This panel closes the back of a pool-room dehumidifier and passes the unit's weight to a wall rail. Heights are from the floor and widths from the centre line. It lies flush in a frame whose inner edges are at ±542 mm and 782 mm high, with 45° upper corners of 19 mm. The base ends at 105 mm, stepping up to 119 mm beyond ±506 mm. Screws of 4.8 mm enter the chassis at heights 768 (0, ±467), 721 (532), 639, 404 and 157 (532, −283), 453 (−257.5, 124.5, 506.5), 127 (±521) and 113 (±194, ±489). A steel rail 1,066 mm long is welded on between 658 and 705 mm and brings 2.7 kN. Three 18 mm rubber spacers with M4 screws, at height 197 and 0, ±462 mm, must touch a wall 22 mm behind the panel. The air is humid and chlorinated; 3,000 are needed a year.

The load enters along a metre of rail and leaves through 19 screws, on average 2,700 ÷ 19 = 142 N each, so 1 mm galvanised steel is enough. A turret punch cuts the outline and 6 mm holes and raises the forms. Powder coating follows welding.

The panel is 1,082 mm wide, which leaves 1 mm to the frame on each side. A 10 mm flange, turned inward along the sides, top and sloping corners, stiffens the edge.

The spacers are 18 mm high and the wall is 22 mm away, so three round bosses make up the 4 mm. Their faces are 38 mm across, with 45° flanks, and each has a hole for an M4 clinch nut. Thirteen small pips, 1.5 mm high, stand in rows above and below the rail and locate it for tack welding.

The model, in FreeCAD:

```python
"""Rear panel."""

import FreeCAD as App
import Part
from FreeCAD import Vector
from math import radians, sqrt, tan

T = 1
B = 2 * T
CLEAR = 6
CLINCH_HOLE = 5.4
TOP = 792
BAND = 10
BASE_Z, STEP_X, LEDGE_Z, SIDE_X = 105, 506, 119, 540
REAR_HALF, REAR_TOP, REAR_CHAMFER = SIDE_X + T, TOP - BAND - 1, 18.5
BAY_L, BAY_R = -273, 522  # the air bay between partition and end wall
BAY_X = (BAY_L + BAY_R) / 2
COIL_DECK = 462
RAIL_Z = (658, 705)
PIP_D, PIP_H = 3, 1.5
PIPS = [(-495 + 198 * i, RAIL_Z[1] + 2.5) for i in range(6)] + [(-516 + 172 * i, RAIL_Z[0] - 3.2) for i in range(7)]
BOSSES = [(x, 197) for x in (-462, 0, 462)]
BOSS_D, BOSS_H = 38, 4  # turret emboss with 45 degree flanks
SCREWS = ([(x, 768) for x in (-467, 0, 467)] + [(532, z) for z in (721, 639, 404, 157)]
          + [(BAY_L - 10, z) for z in (639, 404, 157)] + [(BAY_X + x, COIL_DECK - 9) for x in (-382, 0, 382)]
          + [(x, 113) for x in (-489, -194, 194, 489)] + [(x, 127) for x in (-521, 521)])


def setback(angle, t=T):
    return 2 * t * tan(radians(min(abs(angle), 90) / 2))


def flange(a, b):
    """A rim flange bent to +Y along the panel's edge a-b."""
    start = Vector(a[0], 0, a[1])
    along = Vector(b[0], 0, b[1]) - start
    outward = along.cross(Vector(0, 1, 0)).normalize()
    s = sqrt(0.5)

    def at(y, out):
        return start + Vector(0, y, 0) + outward * out

    profile = Part.Wire([
        Part.Arc(at(0, 0), at(B - B * s, B * s), at(B, B)).toShape(),
        Part.makeLine(at(B, B), at(BAND, B)),
        Part.makeLine(at(BAND, B), at(BAND, T)),
        Part.makeLine(at(BAND, T), at(B, T)),
        Part.Arc(at(B, T), at(B - T * s, T * s), at(T, 0)).toShape(),
        Part.makeLine(at(T, 0), at(0, 0)),
    ])
    return Part.Face(profile).extrude(along)


def embosses(body, points, d, h):
    """Round bosses with 45 degree flanks on the rear panel."""
    cones = [Part.makeCone(d / 2 + h, d / 2, h, Vector(x, 0, z), Vector(0, -1, 0)) for x, z in points]
    return body.fuse(cones).cut([cone.translated(Vector(0, T, 0)) for cone in cones])


def holes(points, d):
    """Drills through the panel and its bosses."""
    return [Part.makeCylinder(d / 2, BOSS_H + T, Vector(x, -BOSS_H, z), Vector(0, 1, 0)) for x, z in points]


x, z, c = REAR_HALF - B, REAR_TOP - B, REAR_CHAMFER - B + setback(45)
rim = [(-x, LEDGE_Z - 1.5), (-x, z - c), (c - x, z), (x - c, z), (x, z - c), (x, LEDGE_Z - 1.5)]
notch = [(532, LEDGE_Z - 1.5), (532, LEDGE_Z), (STEP_X, LEDGE_Z), (STEP_X, BASE_Z)]

outline = rim + notch + [(-u, v) for u, v in reversed(notch)]
outline.append(outline[0])
panel = Part.Face(Part.makePolygon([Vector(u, 0, v) for u, v in outline])).extrude(Vector(0, T, 0))
panel = panel.fuse([flange(a, b) for a, b in zip(rim, rim[1:])])
panel = embosses(panel, BOSSES, BOSS_D, BOSS_H)
panel = embosses(panel, PIPS, PIP_D, PIP_H)

panel = panel.cut(holes(BOSSES, CLINCH_HOLE) + holes(SCREWS, CLEAR))

result = panel.removeSplitter()
Part.show(result)
```
